Each wheel of a washroom robot has an open recess in its hub, and it looks unfinished. Please line it with something white that wipes clean.

Measured outward from the recess's floor: the recess is Ø20 and 16 mm deep, and ends in a hub nose of Ø23. On the floor lie a washer, Ø16 × 1.5, and the Ø7.6 head of the wheel's fixing screw. A key must reach that screw with the piece in place. The robot has to pass doors, so stand out no more than 2 mm from the nose.

There is no load beyond knocks and the wheel's slow turning, 90 rpm at most. Water and cleaner get on it. Four wheels a robot make 200 a year.

White acetal needs no paint, takes up hardly any water and turns cleanly. At 200 a year a mould for so simple a bush is not worth making, so it is cut from bar.

The bush is Ø20.05 in a Ø20 recess and holds by that squeeze alone. The strain is 0.05 / 20 = 0.25 %, or about 7 MPa in acetal, which it bears.

The Ø18 bore leaves a wall of 1 mm and passes both the Ø16 washer and a key. The bush reaches 14 mm into the recess and stops 2 mm above the floor, 0.5 mm clear of the washer. A rim of Ø23 × 1 covers the nose's face and stops the bush at its depth. It stands out by 1 mm.

The model, in CadQuery:

```python
"""Hub trim. z = 0 is the wheel's middle and +z points outward: the recess's floor is at z = 8, the nose's face at z = 24."""

import cadquery as cq

LEAD_IN = 0.3
WHEEL_HALF = 24
HUB_SPIGOT = 23
HUB_RECESS = 20
TRIM_BORE, TRIM_FROM, TRIM_RIM = 18, 10, 1  # a white bush lines the hub's recess

rim = (
    cq.Workplane("XY", origin=(0, 0, WHEEL_HALF))
    .circle(HUB_SPIGOT / 2)
    .extrude(TRIM_RIM)
    .edges("%CIRCLE")
    .chamfer(LEAD_IN)
)

trim = (
    cq.Workplane("XY", origin=(0, 0, TRIM_FROM))
    .circle((HUB_RECESS + 0.05) / 2)
    .extrude(WHEEL_HALF - TRIM_FROM)
    .edges("<Z")
    .chamfer(LEAD_IN)
    .union(rim)
    .faces(">Z")
    .workplane()
    .hole(TRIM_BORE)
    .edges(cq.selectors.RadiusNthSelector(0))  # both ends of the bore
    .chamfer(LEAD_IN)
)

result = trim
```
